Please design the shelf that carries a robot's 5 L tank. It bridges two gearboxes; x runs forward from the axle, y from the centreline, z up from the gearboxes' flat tops.

The gearboxes reach x ±40 and have M6 threads at x ±24, y ±128. The hull's walls place them to within 1.5 mm sideways, and the shelf must not pull them. Full, the tank weighs about 72 N, and pads above press it down with about 130 N more, both centred at x 68. It rests on two upright rubber cradles, 12 thick, at x 38 and 146, each with tabs 20 wide at y ±45 and ±125 that plug into the shelf. A sump under the tank, y -116 to -76 at its widest, hangs down to z 2 from x -42 to -10, and is slid aft 29 mm into place. An electronics plate seats at z 3 with M5 screws at x 194, y ±76, and its rear end weighs on the shelf there with about 12 N. The hull's walls are at y ±180, and a battery lies 5 mm below the gearboxes' tops. The shelf is lowered in through the hull's top opening, which starts at x -34 and is 312 wide there.

The shelf is held only near the axle, but its load reaches far ahead of the gearboxes. I bend 3 mm 5052 aluminium, which needs no coating inside the hull, into a shallow channel 308 wide with 20 mm flanges running fore and aft. The front cradle takes 202 x 30 / 108 = 56 N, 106 mm ahead of the gearboxes: 5.9 N m. The electronics plate adds 12 N at 154 mm, or 1.8 N m. Together they make 7.7 N m, under 20 MPa in the two flanges.

The four gearbox holes are slots, 6.6 wide and 9.6 long across the robot, so the screws clamp each gearbox where its wall holds it. Eight mortises, 11.6 x 19.6, grip the rubber tabs by 0.4 mm, and the cradles need no screws. A notch 36 wide, open at the rear edge, runs forward to x 16. It clears the sump's low part both in place and 29 mm forward of it. Two windows between the cradles save weight. Clinch-nut holes at x 194 take the electronics plate.

CAD program (FreeCAD, mm):

```python
"""Cross member."""

import FreeCAD as App
import Part
from FreeCAD import Vector

SHEET = 2
PLATE, PLATE_R = 3, 4
CLEAR = {3: 3.4, 4: 4.5, 5: 5.5, 6: 6.6, 8: 9}
CLINCH_HOLE = {4: 5.4, 5: 6.4}
PAD_GAP = 4
HULL_Y = 182
REAR_X = -48
SHELF_SCREW_X = (-24, 24)
SHELF_SCREW_AT = -54
SHELF_PLAY = 1.5
SHELF_X = (-33, 204)
SHELF_Y = 154
TANK_X = (REAR_X + SHEET + PAD_GAP, 178)
SUMP_Y = -96
SUMP_W = 24
SUMP_L = 24
TANK_SLIDE = 29  # the tank is lowered this far forward, then slid aft with its outlet through the hull
CRADLE_X, CRADLE_T = (38, 146), 12
CRADLE_TABS, CRADLE_TAB, CRADLE_GRIP = (-125, -45, 45, 125), 20, 0.4  # rubber tabs, pressed into slots of the cross member
BAY_SCREWS = [(194, 76), (194, -76)]
SIDES = (1, -1)


def trough(half_width, z, r):
    """A block along the member, with its two lower long edges rounded."""
    length = SHELF_X[1] - SHELF_X[0]
    block = Part.makeBox(length, 2 * half_width, 20, Vector(SHELF_X[0], -half_width, z))
    edges = [e for e in block.Edges if e.BoundBox.XLength > 1 and e.CenterOfMass.z < z + 1]
    return block.makeFillet(r, edges)


def pad(x0, x1, y0, y1, r=0):
    """A block through the plate, with its upright edges rounded."""
    block = Part.makeBox(x1 - x0, y1 - y0, PLATE, Vector(x0, y0, 0))
    if r:
        block = block.makeFillet(r, [e for e in block.Edges if e.BoundBox.ZLength > 1])
    return block


def slot(x, y, play, d):
    """A slot through the plate, long in y."""
    r = d / 2
    y0, y1 = y - play, y + play
    edges = [
        Part.LineSegment(Vector(x + r, y0, 0), Vector(x + r, y1, 0)),
        Part.Arc(Vector(x + r, y1, 0), Vector(x, y1 + r, 0), Vector(x - r, y1, 0)),
        Part.LineSegment(Vector(x - r, y1, 0), Vector(x - r, y0, 0)),
        Part.Arc(Vector(x - r, y0, 0), Vector(x, y0 - r, 0), Vector(x + r, y0, 0)),
    ]
    return Part.Face(Part.Wire([e.toShape() for e in edges])).extrude(Vector(0, 0, PLATE))


SHELF_SCREWS = [(x, s * (HULL_Y + SHELF_SCREW_AT)) for x in SHELF_SCREW_X for s in SIDES]

member = trough(SHELF_Y, 0, PLATE_R + PLATE).cut(trough(SHELF_Y - PLATE, PLATE, PLATE_R))

cuts = [slot(x, y, SHELF_PLAY, CLEAR[6]) for x, y in SHELF_SCREWS]
for s in SIDES:
    cuts.append(pad(CRADLE_X[0] + 18, CRADLE_X[1] - 18, *sorted((s * 10, s * 115)), 15))
cuts.append(pad(TANK_X[0], TANK_X[0] + SUMP_L + TANK_SLIDE + 5, SUMP_Y - SUMP_W / 2 - 6, SUMP_Y + SUMP_W / 2 + 6, 6))

u, v = (CRADLE_T - CRADLE_GRIP) / 2, (CRADLE_TAB - CRADLE_GRIP) / 2
cuts += [pad(x - u, x + u, y - v, y + v) for x in CRADLE_X for y in CRADLE_TABS]
cuts += [Part.makeCylinder(CLINCH_HOLE[5] / 2, PLATE, Vector(x, y, 0)) for x, y in BAY_SCREWS]

result = member.cut(cuts)
Part.show(result)
```
